A glue head needs an outer body round its heated sleeve, which runs at up to 110 °C. Take z up from the body's underside on the sleeve's axis, y to the rear. The sleeve is 44 mm across, from z = 16 to 104, and sits in two insulating rings 47.8 outside; the lower stands at z = 4, the upper ends at z = 109. A 15 mm nose passes out below. Behind, a flat bracket touches at y = 28, with M4 holes at x = ±16, z = 90 and x = 0, z = 30. Below, a nozzle holder hangs on M3 screws at x = ±15. On top, two 4 mm shoulder screws with M3 threads stand 29 mm from the axis at 135° and 315°, each pulled up with 6 N. Heater leads leave on the right at z = 10. The sleeve must be held firmly on its axis. 300 a year.

The bracket wants a flat and the sleeve a round bore, so I start from square 6061-T6 bar, 56 mm across flats and 109 long, turned at its corners and bored.

The 48 mm bore takes the rings with 0.2 mm of play and leaves 2 mm of air round the sleeve. The floor is 4 mm thick with an 18 mm throat, 1.5 mm clear of the hot nose.

The walls are 4 mm at the flats, too thin for the shoulder screws. So the top 40 mm keeps its corners out to 70 mm diameter, which gives 11 mm of metal where the screws stand. Each shoulder sits 3 mm deep, and the thread takes no side load. Lower down the corners are turned to 60 mm.

The upper bracket threads lie beside the bore's crown, in 10 mm of metal. The rings centre the sleeve, and M3 set screws through the walls hold it at two heights. A 7 mm hole lets the leads out. The body is anodised black.

The model, in CadQuery:

```python
"""Heater housing."""

import math
import cadquery as cq

PITCH = {3: 0.5, 4: 0.7, 5: 0.8, 6: 1.0, 8: 1.25}
LEAD_IN = 0.5
HEAD_FLATS, HEAD_D, HEAD_TOP_D, HEAD_H, HEAD_STEP = 56, 60, 70, 109, 69
HEAD_BORE, HEAD_FLOOR, HEAD_THROAT = 48, 4, 18
HEAD_SET_Z, HEAD_LEAD_Z, HEAD_LEAD_D = (8, 89), 10, 7
HEAD_LOW_SET = (-35, 21)  # angle, height
BRACKET_FIX = [(-16, 90), (16, 90), (0, 30)]
COLLAR_SCREW_X = 15
RETAINER_R = 29
RETAINER_ANGLES = (135, 315)
PIVOT_D = 4
PIVOT_SINK = 3
PIVOT_THREAD = 6


def polar(radius, angle):
    return radius * math.cos(math.radians(angle)), radius * math.sin(math.radians(angle))


def drilled(body, face, points, d, depth):
    return body.copyWorkplane(face).pushPoints(points).hole(d, depth)


def tapped(body, face, points, d, depth):
    """A blind thread, with the tap drill two pitches deeper."""
    body = drilled(body, face, points, d, depth)
    return drilled(body, face, points, d - PITCH[d], depth + 2 * PITCH[d])


def turned(*profile):
    """A solid of revolution about z through (diameter, z) corners."""
    return (
        cq.Workplane("XZ")
        .polyline([(d / 2, z) for d, z in profile])
        .close()
        .revolve(360, (0, 0, 0), (0, 1, 0))
    )


COLLAR_SCREWS = [(-COLLAR_SCREW_X, 0), (COLLAR_SCREW_X, 0)]
RETAINER_POSTS = [polar(RETAINER_R, angle) for angle in RETAINER_ANGLES]

top = cq.Workplane("XY", origin=(0, 0, HEAD_H))
front = cq.Workplane("XZ", origin=(0, -HEAD_FLATS / 2, 0))
back = cq.Workplane("ZX", origin=(0, HEAD_FLATS / 2, 0))
left = cq.Workplane("ZY", origin=(-HEAD_FLATS / 2, 0, 0))
right = cq.Workplane("YZ", origin=(HEAD_FLATS / 2, 0, 0))
low_set = cq.Workplane(
    cq.Plane(
        origin=(*polar(HEAD_D / 2, HEAD_LOW_SET[0]), HEAD_LOW_SET[1]),
        xDir=(0, 0, 1),
        normal=(*polar(1, HEAD_LOW_SET[0]), 0),
    )
)

wall = (HEAD_FLATS - HEAD_BORE) / 2
housing = turned(
    (HEAD_THROAT, 0), (HEAD_D, 0), (HEAD_D, HEAD_STEP), (HEAD_TOP_D, HEAD_STEP), (HEAD_TOP_D, HEAD_H), (HEAD_BORE + 2 * LEAD_IN, HEAD_H),
    (HEAD_BORE, HEAD_H - LEAD_IN), (HEAD_BORE, HEAD_FLOOR), (HEAD_THROAT, HEAD_FLOOR),
).intersect(cq.Workplane("XY").box(HEAD_FLATS, HEAD_FLATS, HEAD_H, centered=(True, True, False)))

housing = drilled(housing, top, RETAINER_POSTS, PIVOT_D + 0.1, PIVOT_SINK)
housing = tapped(housing, top, RETAINER_POSTS, 3, PIVOT_SINK + PIVOT_THREAD + 1)
housing = housing.cut(cq.Workplane("XY").pushPoints(COLLAR_SCREWS).circle(3 / 2).extrude(HEAD_FLOOR))
housing = drilled(housing, front, [(0, z) for z in HEAD_SET_Z], 3, wall + 1)
housing = drilled(housing, left, [(HEAD_SET_Z[1], 0)], 3, wall + 1)
housing = drilled(housing, low_set, [(0, 0)], 3, (HEAD_D - HEAD_BORE) / 2 + 1)
housing = drilled(housing, right, [(0, HEAD_LEAD_Z)], HEAD_LEAD_D, wall + 1)
for x, z in BRACKET_FIX:
    if x:
        housing = tapped(housing, back, [(z, x)], 4, 6)
    else:
        housing = drilled(housing, back, [(z, x)], 4, wall + 1)

result = housing
```
